Design one phase winding for a three-phase motor of 1000 rpm/V; 15,000 are needed a year. The three phases are alike, 120° apart, and close in a delta.

- Core: twelve teeth, z = 12 to 26 mm from the mounting face. Each is 2.3 mm wide over its insulation, with winding room from radius 7.4 to 12.85 mm. Slot mouths are 1.2 mm clear.
- Seven magnet pole pairs turn outside and put 47 µWb in a tooth.
- The phase uses two neighbouring teeth and the two opposite them.
- Behind the core, a 12 mm tube stands on the axis and the floor lies at z = 3.3. Mounting screws reach z = 4.
- Supply current is 30 A, and 40 A for seconds, in moving air.
- Each end meets the next phase and a supply lead behind the core.

Four teeth of eight turns make 32 × 47 µWb × 7 = 10.5 mV per rad/s at the peak. Less about 7% for the lag between teeth and for averaging over each commutation step, that is about 970 rpm/V cold, and warm magnets raise it.

I use a single soft 0.8 mm enamelled copper wire, which passes the 1.2 mm mouth. Six turns lie against the tooth and two on top of them at the outer end, where the slot is widest. Neighbouring coils still clear each other.

The phase is one unbroken wire, so there are no joints between its teeth. The hand of winding reverses within each pair and again across the motor. Links run behind the coil heads at z = 8.1, and the crossover to the far pair at z = 7.2, curving round the tube. Both ends stop at z = 5.2, above the screws. The last one lies one wire's width outside the next phase's start, ready for solder.

CAD program (CadQuery, mm):

```python
"""Coil. One phase, wound on the coated stack."""

import math
import cadquery as cq

STACK_Z, STACK_L = 12, 14
TEETH, TOOTH_W = 12, 2  # with eight turns and N35SH magnets: 970 rpm/V cold
SHOE_AT = 13
EPOXY = 0.15
WIRE_D = 0.8
WIRE_PITCH = 0.84
INNER_TURNS, OUTER_TURNS = 6, 2
HEAD_LIFT = 0.4
PHASE_TEETH = [(0, 1), (-1, -1), (-6, -1), (-7, 1)]  # tooth and hand, in winding order; three phases give A a b B C c a A B b c C
NEXT_PHASE_TOOTH = -8
LINK_Z, CROSSOVER_Z, JOINT_Z = 8.1, 7.2, 5.8  # levels behind the coil heads: to the next tooth, across to the far pair, the delta's corners
LINK_BEND = WIRE_D
CROSSOVER_CORNERS = [(11.6, -45), (11.2, -80), (10.7, -115), (10, -150)]  # radius, angle
LINK_CORNER = (10.4, -198)  # takes the far pair's link round the crossover's end
JOINT_L = 1.2


def polar(radius, angle):
    return radius * math.cos(math.radians(angle)), radius * math.sin(math.radians(angle))


def on_tooth(tooth, x, y, z):
    c, s = polar(1, tooth * 360 / TEETH)
    return cq.Vector(x * c - y * s, x * s + y * c, z)


def coil_runs(tooth=0, hand=1):
    """The straight runs of the wire beside one tooth, in winding order: (from, to)."""
    beside, outermost = TOOTH_W / 2 + EPOXY + WIRE_D / 2, SHOE_AT - EPOXY - WIRE_D / 2
    inner = [(outermost - k * WIRE_PITCH / 2, beside) for k in reversed(range(2 * INNER_TURNS))]
    outer = [(outermost - k * WIRE_PITCH / 2, beside + WIRE_PITCH) for k in range(2 * OUTER_TURNS)]
    levels = [STACK_Z]
    for k in range(1, len(inner + outer)):
        lift = HEAD_LIFT * min(max(k - len(inner) + 1, 0), 2) / 2
        levels.append(STACK_Z + STACK_L + EPOXY if k % 2 else STACK_Z - EPOXY - lift)
    levels.append(STACK_Z)
    return [[on_tooth(tooth, x, hand * y * (-1) ** k, z) for z in levels[k:k + 2]] for k, (x, y) in enumerate(inner + outer)]


def at_level(place, z):
    return cq.Vector(place.x, place.y, z)


def delta_corner(tooth, out=0):
    """Where a phase starts, behind that tooth. The phase before it ends one wire further out."""
    start = at_level(coil_runs(tooth)[0][0], 0)
    return at_level(start + start.normalized() * out, JOINT_Z)


def half_turn(turn, end, along):
    """The half circle from one run's end to the next run, bulging the way the wire was going."""
    middle = (turn + end) * 0.5 + along.normalized() * ((end - turn).Length / 2)
    return cq.Edge.makeThreePointArc(turn, middle, end)


def bent_line(points, radius):
    """Straight edges through the points, with a bend of that radius at each corner."""
    edges, at = [], points[0]
    for before, corner, after in zip(points, points[1:], points[2:]):
        back, ahead = (before - corner).normalized(), (after - corner).normalized()
        half = back.getAngle(ahead) / 2
        setback = radius / math.tan(half)
        bend_start, bend_end = corner + back * setback, corner + ahead * setback
        middle = corner + (back + ahead).normalized() * (radius / math.sin(half) - radius)
        edges.append(cq.Edge.makeLine(at, bend_start))
        edges.append(cq.Edge.makeThreePointArc(bend_start, middle, bend_end))
        at = bend_end
    edges.append(cq.Edge.makeLine(at, points[-1]))
    return edges


def phase_wire():
    """The centre line of one phase, from its corner of the delta over four teeth to the next corner."""
    coils = [coil_runs(tooth, hand) for tooth, hand in PHASE_TEETH]
    end = delta_corner(NEXT_PHASE_TOOTH, WIRE_D)
    onward = [[runs[0][0], runs[0][1]] for runs in coils[1:]] + [[end, at_level(end, JOINT_Z - JOINT_L / 2)]]
    links = [(LINK_Z, []), (CROSSOVER_Z, CROSSOVER_CORNERS), (LINK_Z, [LINK_CORNER]), (LINK_Z, [])]
    edges = [cq.Edge.makeLine(at_level(delta_corner(0), JOINT_Z - JOINT_L / 2), coils[0][0][1])]
    for runs, (z, corners), (foot, head) in zip(coils, links, onward):
        for (start, turn), following in zip(runs, runs[1:]):
            edges.append(half_turn(turn, following[0], turn - start))
            if following is not runs[-1]:
                edges.append(cq.Edge.makeLine(*following))
        top, tail = runs[-1]
        points = [top, at_level(tail, z), *[cq.Vector(*polar(*corner), z) for corner in corners], at_level(foot, z), head]
        edges += bent_line(points, LINK_BEND)
    return cq.Wire.assembleEdges(edges)


wire = cq.Workplane(obj=phase_wire())
coil = (
    cq.Workplane("XY", origin=at_level(delta_corner(0), JOINT_Z - JOINT_L / 2).toTuple())
    .circle(WIRE_D / 2)
    .sweep(wire, transition="transformed")
)

result = coil
```
